Please design the mount for the small air cylinder that drives the seeder's slide. 20 a year.

The datum is the cylinder's axis at its front shoulder. The cylinder has an M16 × 1.5 nose, 17 mm long, with a nut 8 mm high, and its body, 20 mm across, lies behind the shoulder. The support is a 40 mm aluminium beam, parallel to the axis. Its face is 45 mm to the side, and it reaches from 7.5 mm above the axis to 32.5 mm below. It has two M6 clearance holes, 12.5 mm below the axis, 20 and 91 mm behind the shoulder. The seed head begins 18 mm ahead of the shoulder.

The cylinder pushes back with 120 N at every stroke, and the axis should move by less than 0.2 mm. An M5 earth screw must go on close to the cylinder. Splashes and compost dust are normal.

An angle does it: one leg lies along the beam, the other stands across the axis and holds the nose. I fold it from 5 mm stainless 304, which needs no paint, so the earth screw and the cylinder touch bare metal.

The thrust bends the cross leg, a strip 27 mm high. At the beam that gives 120 × 42.5 / (27 × 5² / 6) = 45 MPa. It bends by about 120 × 40³ / (3 × 193,000 × 281) = 0.05 mm. The long leg turns a little between the bend and its first screw, by 5,100 × 20 / (193,000 × 281) = 0.0019, which adds 0.08 mm. Together that is inside the 0.2 mm.

The strip lies below the axis, within the beam's height. Only a round ear of 14 mm radius rises above it, round the 16.3 mm hole for the nose, with a sloping web to stiffen it. Plate and nut take 13 of the 18 mm ahead of the shoulder.

The long leg runs 102 mm back, past both 6.6 mm holes. The M5 thread is 20 mm below the axis.

The model, in build123d:

```python
"""Cylinder bracket."""

import math
from build123d import *

CLEAR = {3: 3.4, 4: 4.5, 5: 5.5, 6: 6.6, 8: 9, 10: 11}
PROFILE = 40
TOP_Z = 1100
POST_Y = -105
BEAM_Y, BEAM_Z = POST_Y + PROFILE, TOP_Z - PROFILE / 2
BEAM_BACK = BEAM_Y + PROFILE / 2
BRACKET_SCREW_XS = (-377, -306)
DECK_Z = 1091
SLIDE_T = 3
NOSE_X, AXIS_Z = -286, DECK_Z + SLIDE_T / 2
BRACKET_T, BRACKET_L, BRACKET_DROP, BRACKET_EAR, BRACKET_KNEE, BRACKET_EYE = 5, 102, 27, 14, 28, 16.3
BOND_DROP = 20  # earth screw under the cylinder's nose
BELOW = (Align.CENTER, Align.CENTER, Align.MAX)
FRONT = (90, 0, 0)
LEFT = (0, -90, 0)
RIGHT = (0, 90, 0)


def sink(d, depth):
    """A flat-bottomed hole below each current location."""
    Cylinder(d / 2, depth, align=BELOW, mode=Mode.SUBTRACT)


def angle(a, b, t, plane):
    """Section of a folded angle, bent at one thickness, with its outer corner at the origin."""
    with BuildSketch(plane) as sketch:
        with Locations((a, b)):
            RectangleRounded(2 * a, 2 * b, 2 * t)
            RectangleRounded(2 * (a - t), 2 * (b - t), t, mode=Mode.SUBTRACT)
        Rectangle(a, b, align=(Align.MIN, Align.MIN), mode=Mode.INTERSECT)
    return sketch.sketch


def polar(r, degrees, x=0, y=0):
    return x + r * math.cos(math.radians(degrees)), y + r * math.sin(math.radians(degrees))


with BuildPart() as part:
    corner = Plane((BRACKET_T, BEAM_BACK, -BRACKET_DROP), x_dir=(0, 1, 0), z_dir=(0, 0, 1))
    extrude(angle(BRACKET_EAR - BEAM_BACK, BRACKET_L + BRACKET_T, BRACKET_T, corner), BRACKET_DROP)
    with BuildSketch(Plane.YZ):
        Circle(BRACKET_EAR)
        Polygon((-BRACKET_KNEE, 0), (0, 0), polar(BRACKET_EAR, 120), align=None)
    extrude(amount=BRACKET_T)
    with Locations(Location((BRACKET_T, 0, 0), RIGHT)):
        sink(BRACKET_EYE, BRACKET_T)
    with Locations(Location((0, 0, -BOND_DROP), LEFT)):
        sink(5, BRACKET_T)  # M5
    with Locations(*[Location((x - NOSE_X, BEAM_BACK, BEAM_Z - AXIS_Z), FRONT) for x in BRACKET_SCREW_XS]):
        sink(CLEAR[6], BRACKET_T)

result = part.part
```
